On a glove's wrist band, a closing tab 30 mm wide is anchored on one side of a slit and closes on hook tape on the other. This part joins the tab's root to the band.

The band is a roll of 22.5 mm radius here, and angles count round it. The slit lies between 90 and 96 degrees, and the tab's root ends at 140.

Requirements:
- Hook and loop tape hold the tab's underside 2 mm above the band at the closing end. The root should sit at the same height.
- Up to 20 N of pull passes from tab to band.
- The tab must be free to swing open by 90 degrees.
- Stitching needs to stay clear of the slit's edge.
- Ten a year.

Leather 2 mm thick fills the gap exactly, so the tab lies level from its root to its tip. Leather also holds a box of stitches through tab, stay and band without tearing at the needle holes.

The stay is 16 mm wide, well inside the tab's 30, so it doesn't show at the sides. It covers the last 25 degrees of the tab, from 115 to 140, which is about 10 mm. The stay is sewn, not glued, so the 20 N pass through the stitches. A box 2.5 mm in from the edges is 11 x 5 mm, or 32 mm round. At 3 mm a stitch that makes about 10 stitches with 2 N each, which common polyester thread bears several times over.

Its near edge is 19 degrees past the slit, or 7.5 mm of sound cloth for the stitches. From there on the tab is loose and can fold back. It is a plain rectangle, laser cut and rolled to the band.

CAD program (CadQuery, mm):

```python
"""Tab stay. The origin is on the band's outer face at 115 degrees, the stay's near edge; x runs across the tab and z out of the band."""

import cadquery as cq

CUFF_R = 22.5
HOOK_THICK = 1
PILE_THICK = 1.5
PILE_SINK = 0.5
TAB_LIFT = HOOK_THICK + PILE_THICK - PILE_SINK
STAY_WIDTH, STAY_WRAP = 16, 25  # doubles the tab where it is box-stitched to the cuff, beyond the vent

width = STAY_WIDTH
lift = 0
thick = TAB_LIFT
wrap = STAY_WRAP

result = (
    cq.Workplane("XZ")
    .moveTo(0, lift + thick / 2)
    .rect(width, thick)
    .revolve(wrap, (0, -CUFF_R), (1, -CUFF_R))
)
```
